- 100,000 a year, for acid and ultrapure water lines: 7 bar up to 60 °C, falling evenly to 2.5 bar at 200 °C.
- It sits inside the end of a plastic tube and plugs that tube into a fitting's port. It must seal even when the nut's force has faded.
- Places in mm along the port's axis, from the centre of the fitting; sizes are diameters.
- Port: bore 16.3 at 23.0; 45° seat from 16.9 there to 18.1 at 23.6; ring groove 19.3 to 21.5, floor at 19.4, open at 23.6; socket 21.8 at 24.0, widening to 22.1 at 37.8; then a 25° mouth to 23.2 at 39.
- Tube: 19.05 x 15.8; its bore may be stretched 40%; its wall is then about 1.45. The passage may not be narrower than 15.8, nor have steps over 0.2.
- Nut: a 32° cone, 23.3 wide at 42.5, presses the tube onto this part with up to 780 N.

The sleeve must seal in the port, hold the tube and keep the full bore. PFA stands the acids and the heat, and injection moulding suits the volume.

A tongue 1.2 thick enters the 1.1 groove, so it grips radially without the nut. Its tip is chamfered to find the groove and stops 0.1 off the floor, so the 45° seat meets first and closes the bore flush.

The tube stretches over a 21.2 crest, 34% over its bore, and shrinks onto an 18.6 shank up to a shoulder. The crest starts at 40.3, outside the port, with a 25° back parallel to the mouth and 1.45 away: the tube fills that gap. The 35° nose thins to a rounded tip at the bore. It is steeper than the nut's cone, so the pinch falls over the thick crest.

Side splits release the waist only. The gate mark lies in a 20.7 step, 0.6 clear of the socket. The shank is the weak section: 780 N on 67 mm² would be 11.6 MPa.

The part in CadQuery (millimetres):

```python
"""Sleeve."""

from math import radians, tan
import cadquery as cq

TUBE_ID = 15.8
LEAST_DRAFT = tan(radians(0.6))
SEAT_BORE, SEAT_LAND, SEAT_D, LIP_D, SOCKET_D = 16.3, 0.3, 18.1, 19.3, 21.5
GROOVE_FLOOR = 19.4
LIP_END = 23.6
CONE_D = SEAT_BORE + 2 * SEAT_LAND
SEAT_START = LIP_END - (SEAT_D - CONE_D) / 2  # 45 degree cone
GRIP = 0.1
LEAD_IN = 0.25
LEAD_IN_L = 0.75
ROOT_R = 0.35
SEAT_SET = 0.1  # land and cone meet first and shut the bore flush; after this set the lip's flat and the groove floor share the load
TONGUE_ID, TONGUE_OD, TONGUE_TIP = LIP_D - GRIP, SOCKET_D + GRIP, GROOVE_FLOOR + SEAT_SET
SHOULDER_D, SHANK_D, CREST_D, CREST_L, CREST_R, TIP_D, TIP_R = 20.7, 18.6, 21.2, 1.8, 1.5, 16.1, 0.2
LAND_END, SHOULDER, SHANK_END = 27.5, 30, 37.5
BACK_SLOPE, NOSE_SLOPE = tan(radians(25)), tan(radians(35))
CREST_START = SHANK_END + (CREST_D - SHANK_D) / 2 / BACK_SLOPE
CREST_END = CREST_START + CREST_L
NOSE_TIP = CREST_END + (CREST_D - TIP_D) / 2 / NOSE_SLOPE


def half_section(*corners):
    """The half section of a round feature about Z, from (diameter, place) corners."""
    return cq.Workplane("XZ").polyline([(d / 2, z) for d, z in corners]).close()


def rings(part, z):
    """The round edges at place z, from the smallest."""
    return part.edges("%CIRCLE").filter(lambda e: abs(e.Center().z - z) < 0.1).sort(lambda e: e.radius())


land_d = TONGUE_OD + 2 * (LAND_END - LIP_END) * LEAST_DRAFT
sleeve = half_section(
    (SEAT_BORE, SEAT_START), (CONE_D, SEAT_START),  # seat land and cone
    (SEAT_D + 2 * SEAT_SET, LIP_END + SEAT_SET), (TONGUE_ID, LIP_END + SEAT_SET),
    (TONGUE_ID, TONGUE_TIP + LEAD_IN_L), (TONGUE_ID + 2 * LEAD_IN, TONGUE_TIP),  # tongue
    (TONGUE_OD - 2 * LEAD_IN, TONGUE_TIP), (TONGUE_OD, TONGUE_TIP + LEAD_IN_L), (TONGUE_OD, LIP_END),
    (land_d, LAND_END), (SHOULDER_D, LAND_END),  # guiding land, and a step that sinks the gate mark
    (SHOULDER_D, SHOULDER), (SHANK_D, SHOULDER), (SHANK_D, SHANK_END),  # tube stop and shank
    (CREST_D, CREST_START), (CREST_D, CREST_END), (TIP_D, NOSE_TIP),  # bulge, and a nose that thins down to the bore
    (TUBE_ID, NOSE_TIP),
).revolve(360, (0, 0, 0), (0, 1, 0))
sleeve = sleeve.newObject([rings(sleeve, z).vals()[0] for z in (LAND_END, SHOULDER)]).fillet(ROOT_R)
for z, radius in (CREST_END, CREST_R), (NOSE_TIP, TIP_R):
    sleeve = rings(sleeve, z)[-1].fillet(radius)

result = sleeve
```
